This is the rear right half of a drone's landing loop. The loop lies in a plane that leans 10.2° from the vertical, feet outward. Distances run rearward from the loop's middle, and heights up the plane from the skid's centre line.

- Top: fits inside a box beam with a 26 mm square bore, at height 355 mm. The beam's mouth is at 147 mm. Two level M5 bolts cross it at 104 and 128 mm.
- Middle: meets the front half end to end at height 142 mm, in a clamp 71 mm long with a 25.4 mm bore. The tank rests on this clamp.
- A pump hangs on a bolt in an 8 mm sleeve, square to the plane, 96.5 mm from the middle and 84 mm up.
- Landing: 312 N upward on the skid, which stands 63 mm outboard of the beam.
- Stubble, mud and chemicals.
- 5,000 a year.

Beam, skid and tank support lie in one plane, so a single bent tube can join all three. Clamp and beam both suit 25.4 mm tube; I choose a 2 mm wall in 6061.

From the beam it bends down and back, turns under into a flat skid, then rises to the arch that carries the tank. All four bends have a 56 mm radius. The tube is bent soft, since hard 6061 would crack there, and is heat-treated to T6 afterwards.

The skid's flat ends 81 mm behind the beam's mouth. There, 312 N bends the tube with 25 N m and twists it with 20 N m. On a section modulus of 798 mm³ this comes to under 40 MPa combined.

The end stops 0.5 mm short of the middle, so the two halves never butt before the clamp closes. The beam bolts get 5.5 mm holes, drilled level and not square to the leaning plane. The pump's hole is 8.1 mm, for its sleeve.

CAD program (CadQuery, mm):

```python
"""Landing leg B."""

import math
import cadquery as cq

CLEAR = {2.5: 2.9, 3: 3.4, 4: 4.5, 5: 5.5, 6: 6.6, 8: 9}
CARRIER_Z = 362
BEAM_Y = 152
LEG_BOLTS = (104, 128)
LEG_D, LEG_WALL, SKID_Y = 25.4, 2, 215
LEG_BEND = 56  # the tightest that soft 6061 bears
LEG_LEAN = math.degrees(math.atan2(SKID_Y - BEAM_Y, CARRIER_Z - LEG_D / 2))
LEG_H, ARCH_H = math.hypot(SKID_Y - BEAM_Y, CARRIER_Z - LEG_D / 2), 142
LEG = [(0.5, ARCH_H), (74, ARCH_H), (129, 0), (307, 0), (182, LEG_H), (96, LEG_H)]  # corners of the centre line, in the leg's plane
PUMP_BOLT_H = 84
PUMP_BOLT_U = LEG[2][0] + (LEG[1][0] - LEG[2][0]) * PUMP_BOLT_H / ARCH_H


def make_front_leg_right():
    """Half a landing loop."""
    path = cq.Wire.makePolygon([cq.Vector(x, 0, z) for x, z in LEG]).fillet(LEG_BEND)
    bolt_holes = (
        cq.Workplane("XZ", origin=(0, 0, LEG_H))
        .pushPoints([(x, 0) for x in LEG_BOLTS])
        .circle(CLEAR[5] / 2)
        .extrude(14, both=True)
        .rotate((0, 0, LEG_H), (1, 0, LEG_H), LEG_LEAN)
    )
    return (
        cq.Workplane("YZ", origin=(LEG[0][0], 0, ARCH_H))
        .circle(LEG_D / 2)
        .circle(LEG_D / 2 - LEG_WALL)
        .sweep(path)
        .cut(bolt_holes)
    )


def make_landing_leg_a():
    """The rear left half, which carries a pump."""
    pump_bolt_hole = (
        cq.Workplane("XZ")
        .center(PUMP_BOLT_U, PUMP_BOLT_H)
        .circle(8.1 / 2)
        .extrude(14, both=True)
    )
    return make_front_leg_right().cut(pump_bolt_hole)


result = make_landing_leg_a().mirror("XZ")
```
